Cans 300 mm tall stand packed on a belt table. Now and then one is squeezed up and rides on its neighbours. A bar across the table has to hold such a can back before it reaches the gripping head.

- Datum: the table's centreline, with heights from the belt.
- Two posts, 40 mm square, stand 730 mm to either side. Their tops are at 320 mm, each with an upright M8 thread in its middle.
- The bar's underside must clear standing cans by about 20 mm over the whole width.
- A can weighs 95 g. Allow for a person leaning on the bar with 200 N.
- The bar should come off from above with one common key, and nothing should stand up from it.
- Dry hall.
- The yearly need is 20.

The can is no load to speak of. The bar has to stay straight over 1,460 mm and survive a leaning operator. A 40 x 40 x 4 mm square tube in 6063 aluminium does both. With its corners rounded as drawn, under 200 N at mid-span it bends 1.7 mm and sees 13 N/mm², so the 20 mm gap over the cans remains.

It is sawn to 1,500 mm, which brings its ends flush with the posts' outer faces. Resting on the posts' tops, its underside is at the required 320 mm.

Each end has one hole drilled through both walls. It is 9 mm wide in the lower wall and 14 mm in the upper. The M8 screw's head passes the upper wall and clamps the lower one, so tightening does not squash the tube. The head stays sunk inside, and a key reaches it from above.

The model, in CadQuery:

```python
"""Bridge beam. It lies along z from one end, with its top toward +y; the table's centreline is at z = 750, and the belt at y = -340."""

import cadquery as cq

CLEAR = {4: 4.5, 5: 5.5, 6: 6.6, 8: 9, 10: 11, 12: 13.5, 16: 17.5, 20: 22}  # ISO 273
MODULE = 40
TABLE_SIDE = (80, 160)
TABLE_SIDE_X = 670
TABLE_OUT = TABLE_SIDE_X + TABLE_SIDE[0] / 2
WALL = 4

length = 2 * (TABLE_OUT + MODULE)
bore = (
    cq.Workplane("XY")
    .rect(MODULE - 2 * WALL, MODULE - 2 * WALL)
    .extrude(length)
    .edges("|Z")
    .fillet(WALL)
)
beam = (
    cq.Workplane("XY")
    .rect(MODULE, MODULE)
    .extrude(length)
    .edges("|Z")
    .fillet(2 * WALL)
    .cut(bore)
)

top = cq.Plane(origin=(0, MODULE / 2, TABLE_OUT + MODULE), xDir=(0, 0, 1), normal=(0, 1, 0))
posts = [(-(TABLE_OUT + MODULE / 2), 0), (TABLE_OUT + MODULE / 2, 0)]

bolts = cq.Workplane(top).pushPoints(posts).circle(CLEAR[8] / 2).extrude(-MODULE)
access = cq.Workplane(top).pushPoints(posts).circle(14 / 2).extrude(-WALL)

result = beam.cut(bolts).cut(access)
```
